- Keeps rain and dust off a fuse block and a safety relay with open terminals, in an open equipment cage. 50 a year.
- Datum: a point on the equipment floor's top face; x along the vehicle, y across, z up.
- Fuse block: 100 × 32 × 45 mm high, middle at y = -46.5. Relay: 100 × 45 × 110 mm high, middle at y = 40. Both lie along x about x = 0. Each has two M4 screws at x = ±40, which come up through the floor.
- A harness rises through the floor at (-10, -7), in a membrane entry for a 40 mm hole.
- Other cables leave toward both ends at y = -3, z = 69, in entries for 60 mm holes.
- Free room: x from -85 to 120, y from -69 to 68. Beyond y = 68 lie the head of a floor screw and a cable.
- The top must open for changing fuses.

The box needs tight corners, three round openings and screw columns. In sheet metal that means welding every corner; printed in PA12 powder it is one piece without a tool.

It measures 162 × 134 × 120 mm with 4 mm walls. Inside, 126 mm of width takes both units with 0.5 mm to each wall and leaves 48 mm between them, where the harness comes up. The relay ends 9 mm under the lid.

The base is 3 mm thick and has the units' own four screw holes, so the same screws hold units and box to the floor. The base is bedded on the floor in sealant, which keeps water out of these holes.

Four corner columns take M5 threaded inserts for the lid. They stand 2 mm above the rim: a 3 mm foam gasket on the rim is squeezed to 2 mm, and then the lid meets the columns. Tightening harder cannot crush it. The columns fill only the corners, clear of the 60 mm openings in the end walls.

The lid's four screw holes lie inside the gasket, so with plain screws rain would creep in under their heads and over the columns. Each screw therefore has an M5 sealing washer with a bonded rubber ring under its head. The washer is 1 mm thick: through it and the 3 mm lid, an M5 × 12 screw still reaches 8 mm into its 10 mm insert.

The part in FreeCAD (millimetres):

```python
"""Power box. Shuts fuse block and safety relay off from rain and dust. Its corner columns stop the lid once the gasket is squeezed"""

import FreeCAD as App
import Part
from FreeCAD import Vector

CLEAR = {3: 3.4, 4: 4.5, 5: 5.5, 6: 6.6, 8: 9, 12: 13.5}
BASE_X = -20  # on the vehicle; the x of LID_PORT counts from here
SHEET = 3.04
LID_GASKET = 2
MODULE = 40
RAIL_LOW = 300
RAIL_TOP = RAIL_LOW + 2 * MODULE
POWER_BOX, POWER_AT, POWER_WALL, POWER_SCREW = (162, 134, 120), (-210, 107), 4, 9.5  # size, the datum's x and y on the vehicle, wall, and how far in the lid's screws stand
POWER_PORT, POWER_PORT_D = (104, 452), 60  # y and z, on the vehicle, of the cable entry in each of its ends, and its hole
INSERT = (6, 10)

LID_PORT, LID_PORT_D = (-200, 100), 40  # where the harness comes up through the equipment floor, and its hole in the box's base
BOX_UNITS = [  # their terminals are open, so they stand in the power box
    ("Fuse block", (100, 32, 45), (POWER_AT[0], 60.5)),
    ("Safety relay", (100, 45, 110), (POWER_AT[0], 147))]
FLOOR_PORT = (BASE_X + LID_PORT[0], LID_PORT[1])
POWER_SCREWS = [Vector(s * (POWER_BOX[0] / 2 - POWER_SCREW), t * (POWER_BOX[1] / 2 - POWER_SCREW), 0) for s in (-1, 1) for t in (-1, 1)]  # inside the lid's gasket, so each screw has a sealing washer
POWER_TOP = POWER_BOX[2] + LID_GASKET


def block(length, width, height, x=0, y=0, z=0):
    """A box centred on x and y, standing on z."""
    return Part.makeBox(length, width, height, Vector(x - length / 2, y - width / 2, z))


def round_corners(shape, radius):
    """Fillets the upright edges of a box."""
    upright = [e for e in shape.Edges if abs(e.Vertexes[0].Z - e.Vertexes[-1].Z) > 1]
    return shape.makeFillet(radius, upright)


column = POWER_SCREW - POWER_WALL
box = round_corners(block(*POWER_BOX), POWER_SCREW)

# The cavity leaves a column in each corner
cavity = block(POWER_BOX[0] - 2 * POWER_WALL, POWER_BOX[1] - 2 * POWER_WALL, POWER_BOX[2], z=SHEET)
side = 2 * (POWER_SCREW + column)
corners = [round_corners(block(side, side, 2 * POWER_BOX[2], s * POWER_BOX[0] / 2, t * POWER_BOX[1] / 2), column)
           for s in (-1, 1) for t in (-1, 1)]
for corner in corners:
    cavity = cavity.cut(corner)
box = box.cut(cavity)

# Stops for the lid
stops = [Part.makeCylinder(column - 0.3, POWER_TOP - SHEET, p + Vector(0, 0, SHEET)) for p in POWER_SCREWS]
box = box.multiFuse(stops).removeSplitter()

# Holes for the inserts, the cable entries, the harness and the units' screws
holes = [Part.makeCylinder(INSERT[0] / 2, INSERT[1] + 1, p + Vector(0, 0, POWER_TOP), Vector(0, 0, -1)) for p in POWER_SCREWS]
holes.append(Part.makeCylinder(
    POWER_PORT_D / 2, POWER_BOX[0] + 2,
    Vector(-POWER_BOX[0] / 2 - 1, POWER_PORT[0] - POWER_AT[1], POWER_PORT[1] - RAIL_TOP - SHEET), Vector(1, 0, 0)))
holes.append(Part.makeCylinder(
    LID_PORT_D / 2, SHEET + 2, Vector(FLOOR_PORT[0] - POWER_AT[0], FLOOR_PORT[1] - POWER_AT[1], -1)))
for name, size, at in BOX_UNITS:
    for s in (-1, 1):
        foot = Vector(at[0] - POWER_AT[0] + s * (size[0] / 2 - 10), at[1] - POWER_AT[1], -1)
        holes.append(Part.makeCylinder(CLEAR[4] / 2, SHEET + 2, foot))
for hole in holes:
    box = box.cut(hole)

result = box.removeSplitter()
Part.show(result)
```
